- This nut clamps the inner ring of a small ball bearing against a shoulder on a wafer prealigner's spindle.
- Measure down from the bearing's lower face, on the axis.
- Spindle: stainless steel, thread M8 x 0.75.
- Bearing: the inner ring is 10.6 mm across. All beyond it stands still.
- Housing: surrounds the nut with a hole of 13.5 mm down to 2 mm, and is open below that. Tools reach the nut only there, from the side.
- A pulley is fitted afterwards, with its top 5 mm down.
- The spindle starts, stops and reverses all day at up to 120 rpm, and the nut must not work loose. It must come off again for a bearing change.
- Quantity: 200 a year.

There are 5 mm between bearing and pulley, too little for two useful nuts locked against each other. One nut 4.5 mm high fits with 0.5 to spare, has six turns of thread, and is locked by an M2 set screw.

It is turned from C360 brass, which cuts cleanly and doesn't seize on a stainless thread. Thread and bearing face are cut in one chucking, so the nut bears squarely and doesn't bend the spindle.

A collar 10.5 mm across and 0.5 high touches the inner ring alone. Below it the nut is 13 mm across and turns in the housing's hole with 0.25 mm all round. That gives a 2.5 mm wall, just enough for a set screw of that length to lie flush.

The set screw and two 1.6 mm spanner holes are centred 2.8 mm down. The spanner holes thus start at 2 mm, where the housing ends.

The model, in build123d:

```python
"""Spindle nut, drawn upside down: z counts downwards from the bearing's lower face. Its collar, on z = 0, bears on the inner ring. A set screw locks it."""

from build123d import *

UP = (0, 0, 1)
RIGHT = (1, 0, 0)
REAR = (0, 1, 0)
UNDER = (Align.CENTER, Align.CENTER, Align.MAX)
SIDES = (-1, 1)
SPINDLE_BEARING = (8, 16, 5, 10.6)  # 688: bore, outside, width, inner ring
SPINDLE_D = SPINDLE_BEARING[0]
SPINDLE_NUT_D = 13
SPINDLE_NUT_H = 4.5
NUT_COLLAR = (10.5, 0.5)
NUT_LOCK_D = 2
NUT_LOCK_Z = 2.8
SPANNER_HOLE = (1.6, 1.2)


def spot(x, y, z, way=UP):
    """A place on a face, its z pointing out of the metal."""
    return Location(Plane((x, y, z), x_dir=REAR if way[0] else RIGHT, z_dir=way))


def bore(d, depth):
    Cylinder(d / 2, depth, align=UNDER, mode=Mode.SUBTRACT)


def drilled(d, depth):
    bore(d, depth)
    with Locations((0, 0, -depth)):
        Cone(0, d / 2, 0.3 * d, align=UNDER, mode=Mode.SUBTRACT)


def turned(*points):
    """A half section (radius, z), to revolve about z."""
    with BuildSketch(Plane.XZ) as section:
        Polygon(*points, align=None)
    return section.sketch


inner, outer, (collar, tall) = SPINDLE_D / 2, SPINDLE_NUT_D / 2, NUT_COLLAR
with BuildPart() as nut:
    revolve(turned((inner, 0), (collar / 2, 0), (collar / 2, tall), (outer, tall), (outer, SPINDLE_NUT_H), (inner, SPINDLE_NUT_H)), Axis.Z)
    with Locations(spot(outer, 0, NUT_LOCK_Z, RIGHT)):
        bore(NUT_LOCK_D, outer)
    with Locations(*[spot(0, s * outer, NUT_LOCK_Z, (0, s, 0)) for s in SIDES]):  # for a pin spanner
        drilled(*SPANNER_HOLE)

result = nut.part
```
